Each year 3,000 clamps need an adjustable foot that hangs from the arm and passes up to 337 N into the workpiece. It screws up into an M6 thread 14 mm long; at the middle setting the arm's underside is 13.5 mm above the foot's lower face (z = 0), and the user shifts it by 4 mm up and 6 mm down with a 10 mm spanner, then locks it with a 3 mm thin nut against the arm. Its lower face must hold a soft plastic pad for good: 7 mm across where it stands out, with a 7.8 mm collar from z = 0.4 to 2, among chips and coolant.

The load is small, 337 N on an M6 thread, so soft C10C is strong enough, and it can be cold headed. Heading forms the head, the pad's recess and a thin lip around it; the head is trimmed to a hexagon, the thread rolled and the bolt zinc plated.

The head is 10 mm across flats and 3.5 mm high. The recess is 8 mm across and 2 mm deep, which leaves 1 mm of wall at the flats and 1.5 mm of floor behind the pad. After plating, the lip is closed inward to a 7 mm opening, 0.4 mm thick, over the pad's collar. That holds the pad without glue.

The shank is 24 mm long, so at the middle setting it fills the arm's 14 mm of thread and leaves 10 mm for the nut and the adjustment. The full thread stops 2.1 mm short of the head, above a thinner neck, as rolling dies cannot reach the corner.

CAD program (CadQuery, mm):

```python
"""Clamp bolt. Stands head down, with a recess for the pad; as headed, its lip stands out of the face."""

import math
import cadquery as cq

PITCH = {2: 0.4, 2.5: 0.45, 4: 0.7, 5: 0.8, 6: 1, 8: 1}  # M8 is fine, the others coarse
BOLT = 6
BOLT_L = 24
HEX = 10
HEAD_H = 3.5
BOLT_POINT = 0.6
BOLT_BLANK, BOLT_NECK = BOLT - 0.65 * PITCH[BOLT], 1.5  # the rolled thread stops short of the head
PAD = 7
PAD_IN = 2
PAD_RECESS = 8
STAKE_H, STAKE_W = 0.4, 0.5  # the lip that is closed over the pad's collar, and its wall as headed
STAKE_BLANK_H = STAKE_H * (PAD_RECESS**2 - PAD**2) / ((PAD_RECESS + 2 * STAKE_W) ** 2 - PAD_RECESS**2)


def section(*points):
    """Half the section of a turned shape, from (radius, z) points."""
    return cq.Workplane("XZ").polyline(points).close()


def hexagon(height):
    """A hexagon for the 10 mm spanner, its corners chamfered at 30 degrees."""
    flat, corner = HEX / 2 - 0.1, HEX / math.sqrt(3) + 0.1
    drop = (corner - flat) * math.tan(math.radians(30))
    turned = section(
        (0, 0), (flat, 0), (corner, drop), (corner, height - drop), (flat, height), (0, height)
    ).revolve(360, (0, 0, 0), (0, 1, 0))
    return cq.Workplane("XY").polygon(6, 2 * HEX / math.sqrt(3)).extrude(height).intersect(turned)


staked = True

shank = (
    section(
        (0, HEAD_H),
        (BOLT_BLANK / 2, HEAD_H),
        (BOLT_BLANK / 2, HEAD_H + BOLT_NECK),
        (BOLT / 2, HEAD_H + BOLT_NECK + BOLT_POINT),
        (BOLT / 2, HEAD_H + BOLT_L),
        (0, HEAD_H + BOLT_L),
    )
    .revolve(360, (0, 0, 0), (0, 1, 0))
    .faces(">Z")
    .edges()
    .chamfer(BOLT_POINT)
)
recess = cq.Workplane("XY").circle(PAD_RECESS / 2).extrude(PAD_IN)

outer, inner = (PAD_RECESS, PAD) if staked else (PAD_RECESS + 2 * STAKE_W, PAD_RECESS)
lip = (
    cq.Workplane("XY")
    .circle(outer / 2)
    .circle(inner / 2)
    .extrude(STAKE_H if staked else -STAKE_BLANK_H)
)

result = hexagon(HEAD_H).union(shank).cut(recess).union(lip)
```
